Closes the rear of a 16 mm air cylinder and stops the piston on its return. Positions are from the body's rear face.

- Body: recess 19 mm across to a depth of 4.6 mm, then a 17 mm seat. A cone 1 mm long, from 18.2 to 17 mm across, leads the O-ring into the seat.
- Circlip: fills 1.5 to 2.5 mm and holds the cap in.
- Piston: its rubber bumper, 11 mm across, must land at 16 mm. A 7 mm peg head stands 1.5 mm beyond the bumper and goes deeper as the rubber gives.
- An air drilling opens into the seat from 16.5 mm and must stay clear.
- Seal: O-ring 14.5 x 1.5 mm.
- Pressure 6 bar, pushing the cap out with 136 N.
- Should add little mass at the robot's wrist.
- One per cylinder, 3,000 a year.

Every feature is round, so the cap is turned from 6061 bar and anodised. It is 13.5 mm long, from the circlip at 2.5 mm to the bumper's landing face at 16 mm, which stays 0.5 mm short of the air drilling.

An 18.8 x 2 mm flange sits between circlip and recess floor with 0.1 mm of play. The 16.92 mm spigot carries the O-ring in a groove of 14.6 mm root, where the 17 mm seat squeezes the cord by 20%. A 0.5 mm chamfer leads the spigot in.

A pocket 7.5 mm across and 10 mm deep clears the peg head and takes out weight. It leaves a 3.5 mm floor, and an annulus from 7.5 to 11 mm for the bumper to land on. The pocket adds about 0.4 cm³ of air to fill on each stroke, which is accepted.

CAD program (build123d, mm):

```python
"""Rear cap. Its outer face is at z = 0, 2.5 mm inside the body's rear face; z runs toward the piston."""

from build123d import *

EDGE = 0.3  # broken edge
LEAD_IN = 0.5  # chamfer on spigots and seats
SLIP = 0.08  # play of spigots, off the shaft; anodising takes 0.03 of it
BORE = 16
SEAT_D = 17  # both ends of the bore: the ports open here, where the piston's seal passes without touching
RING_ROOT = 14.6
RING_GROOVE = 2
RING_BACK = 3.5  # from the cap's inner face to the middle of its O-ring
CAP_D, CAP_L, CAP_FLANGE = 18.8, 13.5, 2
CAP_POCKET_D, CAP_POCKET_DEPTH = 7.5, 10  # clears the head of the bumper's peg and lightens the cap


def half_section(*corners):
    """Half the section of a round piece about z, from corners (radius, z)."""
    with BuildSketch(Plane.XZ) as section:
        Polygon(*corners, align=None)
    return section.sketch


def groove(root, width, middle):
    """The section of an outside groove."""
    low, high = middle - width / 2, middle + width / 2
    return half_section((root / 2, low), (BORE, low), (BORE, high), (root / 2, high))


flange, spigot = CAP_D / 2, (SEAT_D - SLIP) / 2
with BuildPart() as cap:
    revolve(half_section((0, 0), (flange - EDGE, 0), (flange, EDGE), (flange, CAP_FLANGE), (spigot, CAP_FLANGE),
                         (spigot, CAP_L - LEAD_IN), (spigot - LEAD_IN, CAP_L), (0, CAP_L)), Axis.Z)
    revolve(groove(RING_ROOT, RING_GROOVE, CAP_L - RING_BACK), Axis.Z, mode=Mode.SUBTRACT)
    with Locations((0, 0, CAP_L)):
        Hole(CAP_POCKET_D / 2, CAP_POCKET_DEPTH)

result = cap.part
```
